This cover hides the mechanism between a robot's torso and its nodding head. People stroke the head, so no finger should get in under the chin.

All heights are from the face of the turning hub, z = 0; x is across, y fore and aft.

- Hub below, metal fork above: the fork's underside is at z = 2. Four M2.5 screws at (±11.5, ±4.8) clamp fork and hub through this piece. They carry the 0.6 kg head and must stay tight for years.
- A cable grommet, 16 mm across, sticks out 2 mm under the fork's middle.
- Fork: 43.2 mm across x, 18 mm along y. Small screws in its two sides, round the nod axis at z = 26, are driven from ±x after this piece is on.
- Chin opening: 56 x 78 mm, longer fore and aft. Its edges swing 40 mm or more from the nod axis, 15 degrees down and 27 up.
- Torso collar: bore 55 mm, edge at z = -12.
- Fixed bearing housing round the hub, inside this piece: it reaches 23.8 mm from the axis, from z = -5 down. Its two stops, within 18.2 mm of the axis, rise to z = -0.6.
- Accent colour; 2,000 a year.

The cover has to fill a moving opening, and it sits in a clamped joint. ABS, moulded and painted, suits the shape but would creep under the screws. So the 2 mm floor has four 3.95 mm holes for pressed-in brass spacers of 4 mm, and the clamping runs metal to metal.

The fork's corners reach 23.4 mm from the axis. An inner radius of 24.4 and a 2.1 mm wall give a sleeve 53 mm across, which turns in the collar with 1 mm to spare. It runs down to z = -16, past the collar's edge, and turns round the bearing housing with just over 0.6 mm to spare.

Fore and aft the sleeve swells into a ball of 36.5 mm radius about the nod axis. As the chin swings round the same centre, the gap stays at about 5 mm or less over the whole nod.

A notch in each side, 18.5 mm wide at the top and 16 at its foot, lets the driver reach the fork's screws. The notches are open at the top, so the mould needs no slides for them. The floor's 16.5 mm hole clears the grommet.

The model, in build123d:

```python
"""Neck. The sleeve round the neck's yoke, with the hood that fills the chin's opening; z = 0 is the face of the hub."""

import math
from build123d import *

NOD_Z = 451
BOSS_DRAFT = math.tan(math.radians(0.7))
M2_5 = 2.5
M3 = 3
SPACER_D, SPACER_PRESS = {M2_5: 4, M3: 5}, 0.05  # brass spacers take a screw's force through a moulding
NECK_R, NECK_LOW_Z, NECK_TOP_Z, NECK_WALL = 26.5, 409, 457, 2.1
HOOD_R = 36.5  # throat and nape are a ball about the nod axis, so that no finger gets under the chin's edge
SHEET = 2
GROMMET = (12, 8, 16, 2, SHEET)  # hole, bore, flange, its thickness, panel
GROMMET_ROOM = GROMMET[2] + 0.5
YOKE_REACH = 24
YOKE_PCD = 25
YOKE_TURN = 22.5
YOKE_HOLES = [(x * YOKE_PCD / 2 * math.cos(math.radians(YOKE_TURN)), y * YOKE_PCD / 2 * math.sin(math.radians(YOKE_TURN))) for x in (1, -1) for y in (1, -1)]
NECK_HUB_Z = NOD_Z - YOKE_REACH - SHEET
AROUND = 32


def oval(left, right, low, high, n_low, n_high):
    """Points round a superellipse, from its top toward the right."""
    points = []
    for k in range(AROUND):
        s, c = math.sin(2 * math.pi * k / AROUND), math.cos(2 * math.pi * k / AROUND)
        n = n_high if c > 0 else n_low
        r = (abs(s) ** n + abs(c) ** n) ** (-1 / n)
        points.append((r * s * (right if s > 0 else left), r * c * (high if c > 0 else low)))
    return points


def limb_ring(z, inner, outer, depth, n):
    return [Vector(x, y, z) for x, y in oval(inner, outer, depth, depth, n, n)]


def hoop(ring):
    return Wire([Edge.make_spline(ring, periodic=True, parameters=list(range(AROUND + 1)))])


def surface(rings):
    return Shell.make_loft([hoop(ring) for ring in rings], ruled=len(rings) == 2).faces()


def stacked(*stretches):
    """The solid within flat sections. Each stretch of them is lofted smooth, and starts where the last one ended."""
    return Solid(Shell([*(face for rings in stretches for face in surface(rings)), Face(hoop(stretches[0][0])), Face(hoop(stretches[-1][-1]))]))


Z = Vector(0, 0, 1)


def pin(at, way, d, length, draft=0.0):
    """A round bar from a point; with draft it grows along the way."""
    plane = Plane(at, z_dir=way)
    return Solid.make_cone(d / 2, d / 2 + draft * length, length, plane) if draft else Solid.make_cylinder(d / 2, length, plane)


low, axis, top = (z - NECK_HUB_Z for z in (NECK_LOW_Z, NOD_Z, NECK_TOP_Z))

def section(z, wall):
    r = NECK_R - wall + BOSS_DRAFT * z
    reach = max(math.sqrt(max((HOOD_R - wall) ** 2 - min(z - axis, 0) ** 2, 0)) + BOSS_DRAFT * z, r)
    return limb_ring(z, r, r, reach, 2 + 0.04 * (reach - r))

def body(wall, foot, root, head):
    hood = [section(root + (axis - root) * k / 6, wall) for k in range(7)]
    return stacked(*[[section(foot, wall), hood[0]]] * (foot < root), hood, [hood[-1], section(head, wall)])

with BuildPart() as neck:
    add(body(0, low, 0.8, top))
    add(body(NECK_WALL, SHEET, SHEET, top + 1), mode=Mode.SUBTRACT)
    add(pin((0, 0, 0), -Z, 2 * (NECK_R - NECK_WALL), 1 - low, BOSS_DRAFT), mode=Mode.SUBTRACT)
    with BuildSketch():
        Circle(GROMMET_ROOM / 2)
        with Locations(*YOKE_HOLES):
            Circle((SPACER_D[M2_5] - SPACER_PRESS) / 2)
    extrude(amount=SHEET, mode=Mode.SUBTRACT)
    with BuildSketch(Plane.YZ):  # lets a driver reach the horn screws
        with Locations((0, top - 6)):
            Trapezoid(19, 18, 85, rotation=180)
    extrude(amount=NECK_R + 1, both=True, mode=Mode.SUBTRACT)

result = neck.part
```
